- A contactor has an opening for an interlock in each side, and only one is used. This part closes the other, so that no finger reaches the 230 V coil inside.
- Datum: the contactor's side face, at the middle of the opening.
- Opening: 28 mm high. The rear moulding forms its lower 12 mm, the front moulding the rest. It is 22 mm wide at both ends and up to 23.7 mm at the joint between the two.
- Wall round it: 2.0 to 2.3 mm thick.
- The rear moulding's edges are open toward the front until the front moulding is set on, so the part can be put in from there.
- Inside, a moving leg passes 6 mm behind the side face.
- Load: a push by hand. Air at 53 °C.
- Quantity: 4,000 a year, one for each of a panel's two contactors.

The opening is split between two mouldings that are screwed together anyway, and that can hold the blank without screws or clips. It has a groove down each side and slides onto the rear moulding's edges. The front moulding then closes over it. At 27.9 mm high it has 0.1 mm left in the opening, so it can't come out.

The grooves are 2.6 mm wide for a wall of up to 2.3 mm. Its flanges span 26 mm, so even where the opening is widest they lap each edge by 1.1 mm, and a push can't force them through.

The skin is 1.6 mm thick and the lips 1.3 mm. The whole part reaches 3.8 mm inward, which leaves 2.2 mm to the moving leg.

I mould it in the flame-retardant polyamide that suits a live coil's enclosure. The mould opens along the grooves and parts halfway, so they need no slides.

The part in CadQuery (millimetres):

```python
"""Side blank. Slides onto the edges of the unused interlock port, and is trapped there by the housing."""

import cadquery as cq

DRAFT = 0.5
RIB = 1.6
PORT, PORT_Z, PORT_TOP = 22, 24, 52
BLANK_GROOVE, BLANK_LIP, BLANK_LAP = (0.1, -2.5), 1.3, 2

(outside, inside), edge, lap = BLANK_GROOVE, PORT / 2 - 0.1, PORT / 2 + BLANK_LAP
hook = [(outside + BLANK_LIP, lap), (outside, lap), (outside, edge), (inside, edge), (inside, lap),
        (inside - BLANK_LIP, lap), (inside - BLANK_LIP, PORT / 2 - RIB), (outside + BLANK_LIP - RIB, PORT / 2 - RIB)]

# Draft to both sides of the mould's parting
blank = (
    cq.Workplane("XY")
    .polyline(hook + [(x, -y) for x, y in hook[::-1]])
    .close()
    .extrude((PORT_TOP - PORT_Z - 0.1) / 2, taper=DRAFT)
    .mirror("XY", union=True)
)

result = blank
```
